Hold a live neutral plate, 45 × 52 × 8 mm, with its underside 52 in front of a cabinet's earthed steel back. Take the plate's centre as datum, with y toward the cabinet's middle. One M6 stud with a collar 14 across and 1.5 high stands at y = 42. The plate is held by an M5 screw from behind at (0, 17). Tips of other screws come through it at x = -13, y = 9.5 and -12.5, and an M8 tip at (8, -13.5). A terminal on the plate ends at y = -51.5; its cable leaves there, 8 to the right and 75.5 in front of the steel, up to 20 thick. That bare end needs a guard. The second of the two in each cabinet is turned half round, with its tips at x = +13, and has no terminal or cable. 6,000 a year.

The part is insulator, stand and guard in one, so it is moulded, in flame-retardant glass-filled PBT.

It is a hollow box with 3 mm walls, open at the back, 52 wide and 52 high. Two low ribs on top locate the plate's sides and keep it from turning on its single screw.

The foot reaches in to the stud. It is 4.5 thick, with a recess that swallows the collar so that it sits flat, and two ribs brace it against the stand.

Holes of 6.6 at x = ±13 and a 34 × 10 slot clear the screw tips; having both sides open lets one moulding serve both ends.

At the outer end a shield rises to 100, about 0.6 beyond the terminal. Its 24 × 24 window is centred on the cable, at x = 8 and 75.5 in front of the steel. The window lies across the mould's opening, so a slide forms it.

The window is this small because it has to guard the terminal. One of 40 × 34 in the middle of the shield would let the cable bend within it, but to the left of a 20 mm cable it would stay open by 18, enough for a finger to reach the live end. This one leaves about 2 all round, and the cable bends beyond the shield. The second support passes no cable, so one moulding still serves both ends.

CAD program (CadQuery, mm):

```python
"""Neutral support. A hollow stand with a foot at its inner end and, at its outer end, a shield that the cable passes.
x and y count from the plate's centre, z forward from the cabinet's steel back."""

import cadquery as cq

DRAFT, ROOT_R, FENCE_T, FENCE_R = 0.6, 0.8, 2, 0.4  # of the mouldings; a fence is a rib that locates a bar or plate
STUD_HOLE = 8
COLLAR_D = 14
COLLAR_T = 1.5
SUPPORT_WALL = 3
BAR_END = 12.5
CLEAR_M5 = 5.5
CLEAR_M6 = 6.6
WAYS = 28
WAY_PITCH = 11
WAY_YS = [(k - (WAYS - 1) / 2) * WAY_PITCH for k in range(WAYS)]
NEUTRAL_FIXINGS = (WAY_YS[-4], WAY_YS[-2])
NEUTRAL_SPAN = 125
NEUTRAL_PLATE, NEUTRAL_BAR_X, NEUTRAL_SCREW_Y = (45, 52, 8), -13, 17
NEUTRAL_LUG_AT = 8, BAR_END - NEUTRAL_PLATE[1] / 2
LUG_BORE_Z = 15.5  # from the plate's face to the middle of the cable
NEUTRAL_TAPS = [(NEUTRAL_BAR_X, NEUTRAL_SPAN - y) for y in NEUTRAL_FIXINGS] + [(0, NEUTRAL_SCREW_Y)]
STAND_W, STAND_H, STAND_END, SHIELD_H, SHIELD_WINDOW, STAND_STUD, STAND_FOOT = 52, 52, 57, 100, (24, 24), 42, 4.5
STAND_INNER, STAND_TOE = NEUTRAL_PLATE[1] / 2 + 3, STAND_STUD + 12
STAND_FOOT_W, BRACE_X, BRACE_T, BRACE_H, TIP_SLOT = 34, 13, 2.4, 8, (34, 10)
SIDES = (1, -1)


def patch(x0, x1, y0, y1, r=0):
    shape = cq.Sketch().push([((x0 + x1) / 2, (y0 + y1) / 2)]).rect(x1 - x0, y1 - y0).reset()
    return shape.vertices().fillet(r).reset() if r else shape


def pad(x, y, width, length, r=0):
    return patch(x - width / 2, x + width / 2, y - length / 2, y + length / 2, r)


def disc(x, y, r):
    return cq.Sketch().push([(x, y)]).circle(r).reset()


def drafted(sketch, z0, z1):
    """A moulded feature: the sketch lies at z0 and narrows toward z1."""
    return cq.Workplane("XY", origin=(0, 0, z0)).placeSketch(sketch).extrude(z1 - z0, taper=DRAFT)


def hollow(sketch, mouth, floor, r=ROOT_R):
    """The room of a moulded pocket: the sketch is its mouth, and the edge of its floor is rounded."""
    return drafted(sketch, mouth, floor).faces(">Z").edges().fillet(r)


def centred_in(p0, p1):
    """Selects the edges whose centres lie in the box."""
    return cq.selectors.BoxSelector(p0, p1)


def holes(points, d):
    return cq.Workplane("XY").pushPoints(points).circle(d / 2).extrude(SHIELD_H)


width, length, _ = NEUTRAL_PLATE
half, inner, wall = STAND_W / 2, STAND_INNER, SUPPORT_WALL

stand = drafted(patch(-half, half, -STAND_END, inner, 3), 0, STAND_H)
stand = stand.union(drafted(patch(-STAND_FOOT_W / 2, STAND_FOOT_W / 2, inner - wall, STAND_TOE, 2), 0, STAND_FOOT))
for x in (-BRACE_X, BRACE_X):  # ribs brace the foot
    rib = patch(x - BRACE_T / 2, x + BRACE_T / 2, inner - 2, STAND_STUD + 6)
    stand = stand.union(drafted(rib, STAND_FOOT, STAND_FOOT + BRACE_H))

# the joint of foot and ribs with the end wall, and the roots of the ribs on the foot
joint = centred_in((-STAND_FOOT_W / 2 - 0.5, inner - 0.5, 1), (STAND_FOOT_W / 2 + 0.5, inner + 0.5, STAND_FOOT + BRACE_H + 1))
rib_roots = centred_in(
    (-STAND_FOOT_W / 2 + 1, inner - 0.5, STAND_FOOT - 0.01),
    (STAND_FOOT_W / 2 - 1, STAND_STUD + 7, STAND_FOOT + 0.01),
)
stand = stand.edges(joint + rib_roots).fillet(ROOT_R)

stand = stand.cut(hollow(patch(wall - half, half - wall, wall - STAND_END, inner - wall, 2.5), 0, STAND_H - wall, wall / 2))

# shield
shield_y = wall + 0.2 - STAND_END
stand = stand.union(drafted(pad(0, shield_y, STAND_W - 6, wall + 0.4), STAND_H, SHIELD_H))
stand = stand.edges(
    centred_in((-half + 2, shield_y - 2, STAND_H - 0.01), (half - 2, shield_y + 2, STAND_H + 0.01))
).fillet(ROOT_R)

# two fences with rounded roots, on either side of the plate
fence_x, fence_l = (width + FENCE_T) / 2 + FENCE_R, length - 4
for side in SIDES:
    stand = stand.union(drafted(pad(side * fence_x, 0, FENCE_T, fence_l), STAND_H, STAND_H + 5))
reach = fence_x + FENCE_T / 2 + 0.2
stand = stand.edges(
    centred_in((-reach, -fence_l / 2 - 0.2, STAND_H - 0.01), (reach, fence_l / 2 + 0.2, STAND_H + 0.01))
).fillet(FENCE_R)

# the shield's window, centred on the cable and too tight round it for a finger
shield_plane = cq.Plane(origin=(NEUTRAL_LUG_AT[0], -STAND_END, STAND_H + NEUTRAL_PLATE[2] + LUG_BORE_Z), xDir=(1, 0, 0), normal=(0, 1, 0))
stand = stand.cut(cq.Workplane(shield_plane).placeSketch(pad(0, 0, *SHIELD_WINDOW, 1.5)).extrude(6, taper=2))

stand = stand.cut(holes([(0, NEUTRAL_SCREW_Y)], CLEAR_M5))
stand = stand.cut(holes([(side * NEUTRAL_BAR_X, NEUTRAL_TAPS[0][1]) for side in SIDES], CLEAR_M6))  # these and the slot clear the screws' tips
tip_slot = (
    cq.Workplane("XY", origin=(0, NEUTRAL_LUG_AT[1], STAND_H))
    .workplane(invert=True)
    .placeSketch(pad(0, 0, *TIP_SLOT, 2))
    .extrude(wall, taper=DRAFT)
)
stand = stand.cut(tip_slot)
stand = stand.cut(drafted(disc(0, STAND_STUD, STUD_HOLE / 2 + 0.05), 0, STAND_FOOT))
stand = stand.cut(hollow(disc(0, STAND_STUD, COLLAR_D / 2 + 1), 0, COLLAR_T))

result = stand
```
